Please design the seal between a connector's square flange and the steel wall of a battery box. It must keep the joint to IP67 from -40 to 125 °C.

All positions are from the connector's axis. The flange has a recess 32.8 mm square and 1.6 mm deep, with 2.4 mm corner radii. A round barrel, 20.4 mm across, rises from the middle of the recess and passes through a 21 mm hole in the wall. Four M4 screws pass through 5 mm flange holes on a 24.5 mm square into blind nuts in the wall. They are tightened until the flange's rim meets the steel, so the seal must let the recess close fully. Water that creeps under the rim must reach neither the barrel's hole nor the screws.

The seal is fitted at our works and has to stay on the connector until a technician mounts it. We build 100,000 connectors a year, with one seal in each.

Rubber changes shape but hardly changes volume, and that rules out a flat sheet that fills the recess. Cut 2 mm thick to this outline, it would hold about 1,320 mm³, while the closed recess has about 1,065 mm³ of room. The rim would never reach the wall.

So the gasket is a 1 mm web with beads that bring it to 2 mm. It holds about 900 mm³ and fills 85 % of the room. Closing the recess to 1.6 mm squeezes the beads by 20 %.

One bead surrounds the barrel, 24.6 mm across. With the barrel hard against one side of its hole, the hole's edge lies 10.8 mm from the axis, so 1.5 mm of bead still presses the web onto steel. Four 7 mm beads ring the screw holes.

The 19.8 mm bore stretches 3 % on the barrel, which holds the gasket until mounting. The outside is 32.4 mm square, 0.2 mm clear on each side.

Silicone stays elastic over the whole temperature range. The gasket is compression moulded, with all beads on one face, so the other mould half is flat.

The model, in CadQuery:

```python
"""Panel gasket."""

import cadquery as cq

flange_w = 35
flange_r = 3.5
hole_pitch, hole_d = 24.5, 5                                    # for four M4 screws in blind nuts: 0.6 N m draws the rim onto the panel
gasket_w, gasket_t, gasket_bore = 32.4, 2, 19.8                 # stretched 3 % on the barrel, squeezed 20 % by the panel
gasket_web, bead_d, hole_bead_d = 1, 24.6, 7                    # it bears on beads underneath, and fills 85 % of the recess

web = (
    cq.Workplane("XY", origin=(0, 0, gasket_t - gasket_web))
    .rect(gasket_w, gasket_w)
    .extrude(gasket_web)
    .edges("|Z")
    .fillet(flange_r - (flange_w - gasket_w) / 2)
)

beads = (
    cq.Workplane("XY")
    .circle(bead_d / 2)
    .rarray(hole_pitch, hole_pitch, 2, 2)
    .circle(hole_bead_d / 2)
    .extrude(gasket_t)
)

gasket = (
    web.union(beads)
    .faces(">Z")
    .workplane(origin=(0, 0, 0))
    .hole(gasket_bore)
    .faces(">Z")
    .workplane(origin=(0, 0, 0))
    .rarray(hole_pitch, hole_pitch, 2, 2)
    .hole(hole_d)
)

result = gasket
```
